This deck sits in the skirt of a serving robot, between chassis and upper deck. Datum: mast axis, x sideways, y rearward.

It stands on M8 pillars at (±155, −125) and (±155, 105). Pillars at (±120, ±125) rise from it with the upper body, about 175 N on each front one at rest. Two suspension springs, 30 mm across, push up at (±166, −50) with 114 N, 162 at full bump; an M6 screw holds each guide.

On top lie two batteries, together 154 x 181 and 12.6 kg, centred at y 125. M4 screws hold their stops at (±50, 19) and (±50, 231), their strap at (±97, 125), and converters at (±34, −140) and (±96, −140). Driver boards take M3 on 66 x 50 round (±62, −68). Looms pass at (0, −5), (0, −75) and (0, −172).

The skirt's inside is an oval, 275 to the sides and behind. We need 150 a year.

A flat plate does all of this, so it is laser-cut S235, tapped for the small screws and painted. At 4 mm, an M4 thread has nearly six turns.

The upper pillars stand 35 mm inboard of the lower ones, so the plate bends between them. With 175 N on one pillar and a strip 60 mm wide working, that is 175 x 35 / 160 mm3 = 38 MPa.

The springs set the width. At 366 mm the plate reaches 2 mm past the coils. The length of 430 takes in the converters in front and the rear battery stop. Square corners at the back would run into the oval skirt, so all four have a radius of 100.

Pillar and spring holes are plain, since the screws go into pillars and guides. The loom holes are 20 mm, for rubber grommets.

The part in CadQuery (millimetres):

```python
"""Middle deck. Its origin is its own middle, a little behind the mast."""

import cadquery as cq

CLEAR = {3: 3.4, 4: 4.5, 5: 5.5, 6: 6.6, 8: 9}  # clearance holes by thread
PLATE_T = 4
AXLE_Y = -50
MIDDLE_SIZE = (366, 430)
MIDDLE_R = 100
MIDDLE_Y = 25
LOWER_PILLARS = (310, 230, (0, -10))
UPPER_PILLARS = (240, 250)
GROMMET_HOLE = 20
MIDDLE_GROMMETS = [(0, -5), (0, -172), (0, -75)]
GEAR_X = 138
SPRING_AT = 28
BATTERY = (77, 181, 167)
BATTERY_Y = 125
STRAP_SCREW = 97
STOP_W = 24
STOP_SCREWS = 100
DRIVER_X = 62
DRIVER_Y = -68
DRIVER_HOLES = (66, 50)
CONVERTER_X, CONVERTER_Y, CONVERTER_HOLES = 65, -140, 62


def grid(span_x, span_y, at=(0, 0)):
    return [(at[0] + i * span_x / 2, at[1] + k * span_y / 2) for i in (-1, 1) for k in (-1, 1)]


def pair(x, y=0):
    return [(x, y), (-x, y)]


def flat_plate(size, t, radius, *patterns):
    """A plate with round corners, on z = 0; each pattern is a hole's diameter and its places."""
    plate = cq.Workplane("XY").rect(*size).extrude(t).edges("|Z").fillet(radius)
    for d, places in patterns:
        plate = plate.faces(">Z").workplane(origin=(0, 0, 0)).pushPoints(places).hole(d)
    return plate


SPRINGS = pair(GEAR_X + SPRING_AT, AXLE_Y)
STOP_Y = [BATTERY_Y + way * (BATTERY[1] / 2 + 0.5) for way in (1, -1)]
STOP_HOLES = [hole for y, way in zip(STOP_Y, (1, -1)) for hole in pair(STOP_SCREWS / 2, y + way * (STOP_W - 9))]
DRIVER_POSTS = [hole for at in pair(DRIVER_X, DRIVER_Y) for hole in grid(*DRIVER_HOLES, at)]
CONVERTER_SCREWS = [(x + k * CONVERTER_HOLES / 2, y) for x, y in pair(CONVERTER_X, CONVERTER_Y) for k in (-1, 1)]

patterns = [(CLEAR[8], grid(*LOWER_PILLARS) + grid(*UPPER_PILLARS)), (CLEAR[6], SPRINGS),
            (4, STOP_HOLES + pair(STRAP_SCREW, BATTERY_Y) + CONVERTER_SCREWS), (3, DRIVER_POSTS), (GROMMET_HOLE, MIDDLE_GROMMETS)]

result = flat_plate(MIDDLE_SIZE, PLATE_T, MIDDLE_R, *[(d, [(x, y - MIDDLE_Y) for x, y in places]) for d, places in patterns])
```
